The fixed half of a lift-off door hinge is screwed to the face of a pine stile, and a cupboard uses two, so 120 are needed a year. From the pin's axis the stile runs 15 mm toward the opening and 102 mm away from it; the pin has a 6.2 mm seat to be brazed in, and the door's eye, 12 mm tall and 5.15 mm in outer radius, stands on top of this part's eye and must turn clear of the stile. A person leaning on the open door pulls 150 N straight out from the stile at the middle of the door's eye and presses up to 115 N down on this part's eye, indoors, and no press tool may be made for it.

The pull acts 12 mm above the middle of this leaf's eye, so it both bends and twists the neck beside the pin. I use 2.5 mm S235 sheet, laser-cut, with the eye curled to a 6.3 mm bore that leaves 0.1 mm for the braze.

The thickness also sets the pin's distance from the stile: 3.15 + 2.5 = 5.65 mm. The door's eye then clears the wood by 0.5 mm. With 2 mm sheet it would rub.

The neck is 12 mm wide and ends 8 mm from the axis. Bending gives 150 × 8 / 12.5 = 96 MPa. The pull and the downward load, 4.4 mm in front of the neck, twist it by 150 × 12 + 115 × 4.4 = 2,300 N mm, or about 106 MPa, together some 207 of 235 MPa. It is the weakest place, so the leaf widens at once to 36 mm, where the first two countersunk screw holes stand 22 mm from the axis. From there it tapers to a tip at 80 mm, with a third screw at 44. The long tail gives the screws leverage against the pull.

The model, in CadQuery:

```python
"""Hinge frame leaf."""

import cadquery as cq

KNUCKLE = 12
HINGE_PIN = 6
EYE_PLAY = 0.3
CURL = 290
EYE_R = (HINGE_PIN + EYE_PLAY) / 2
FRAME_LEAF_T = 2.5
LEAF_L, LEAF_TIP, LEAF_SWEEP, LEAF_R = 80, 10, 90, 3  # laid right back, the door bears on the frame leaf's tip
LEAF_NECK, LEAF_H, LEAF_CROWN = 8, 36, (17, 29)  # the leaf is widest at its first screws
LEAF_SCREWS = [(22, 6.5), (22, 27), (44, 10)]
CLEAR = 3.2
SINK = 6


def leaf_wing(up, t):
    """Half a spear, from the pin's axis outward."""
    crown, tip = [(x, up * LEAF_H) for x in LEAF_CROWN], (LEAF_L, up * LEAF_TIP)
    return (
        cq.Workplane("XY", origin=(0, 0, -EYE_R))
        .polyline([tip, (LEAF_L, 0), (0, 0), (0, up * KNUCKLE), (LEAF_NECK, up * KNUCKLE), *crown])
        .radiusArc(tip, -up * LEAF_SWEEP)
        .close()
        .extrude(-t)
        .edges("|Z")
        .edges("not <X")
        .fillet(LEAF_R)
    )


t = FRAME_LEAF_T
up = -1

eye = (
    cq.Workplane("YZ")
    .moveTo(up * KNUCKLE / 2, -EYE_R - t / 2)
    .rect(KNUCKLE, t)
    .revolve(CURL, (0, 0, 0), (1, 0, 0))
)

leaf = (
    eye.union(leaf_wing(up, t))
    .copyWorkplane(cq.Workplane("XY", origin=(0, 0, -EYE_R)))
    .pushPoints([(x, up * y) for x, y in LEAF_SCREWS])
    .cskHole(CLEAR, SINK, 90, depth=t)
)

result = leaf
```
